This member joins the tops of the two rear posts of an outdoor breaker's frame and keeps that side square. It carries no equipment.

The posts stand 2,380 mm apart, face to face. A 60 mm steel angle rises from each post as a knee brace. It meets the member's underside 1,970 mm above ground, between 370 and 455 mm from the post, flush with the posts' rear faces.

Three rupture-disc holders pass close by. Stay below 2,095 mm, and within 60 mm forward of the posts' rear faces.

The design load is one outer line pulling alone, which twists the frame: 1,250 N x 1.92 m / 2.18 m = 1.1 kN sideways at the posts' tops. The next rail down is 740 mm lower. Make 300 a year.

The beam has to stiffen a corner in the upright plane while staying shallow from front to back. A channel on edge does that: 120 mm high, 55 mm deep, with 7 mm walls, sawn to 2,380 mm from S235. The stock section of that size is UPN 120, whose tapered flanges average 9 mm. The model draws them at 7 mm, so the sum below errs on the safe side.

The web lies flush with the posts' rear faces, and the flanges point forward. At 55 mm they stop 5 mm inside the limit set by the disc holders. The top comes to 2,090 mm, also 5 mm inside. The lower flange gives the knees a flat seat.

Even without the knees, the corner moment is 1,100 x 740 / 2 = 407 N m, and 407,000 / 47,900 = 8.5 MPa at the section through the zinc holes. The section is chosen for stiffness and for its joints.

It needs no bolt holes, because everything is welded to it. It does need holes for the zinc bath: the posts close the channel's ends, so without holes its inner corners would trap air or hold zinc when the frame is dipped. With the web lowest, it would be a tray for some 12 litres of zinc. Four 16 mm holes therefore go through the web, one near each corner, centred 20 mm from the beam's end and 25 mm from its top or bottom.

The model, in build123d:

```python
"""Rear beam. Drawn from the middle of its rear face, 2,030 mm above ground; y points forward."""

from build123d import *

FRAME_X = 1300
LEG_GAUGE = 60
POST = 100
POST_X = FRAME_X - LEG_GAUGE
SPAN_X = POST_X - POST / 2
BEAM = (120, 55, 7)
ZINC_HOLE, ZINC_HOLE_X, ZINC_HOLE_Z = 16, SPAN_X - 20, BEAM[0] / 2 - 25  # vent and drain the inner corners in the zinc bath


def block(xs, ys, zs, mode=Mode.ADD):
    with Locations(tuple(sum(span) / 2 for span in (xs, ys, zs))):
        Box(*[abs(span[1] - span[0]) for span in (xs, ys, zs)], mode=mode)


def about(size, middle=0):
    return middle - size / 2, middle + size / 2


def channel(size, length):
    """Along x, its web upright on y = 0 and its flanges toward +y."""
    web, flange, wall = size
    block(about(length), (0, flange), about(web))
    block(about(length), (wall, flange), about(web - 2 * wall), Mode.SUBTRACT)


with BuildPart() as beam:
    channel(BEAM, 2 * SPAN_X)
    with Locations(*[(x, BEAM[2] / 2, z) for x in about(2 * ZINC_HOLE_X) for z in about(2 * ZINC_HOLE_Z)]):
        Cylinder(ZINC_HOLE / 2, 2 * BEAM[2], rotation=(90, 0, 0), mode=Mode.SUBTRACT)

result = beam.part
```
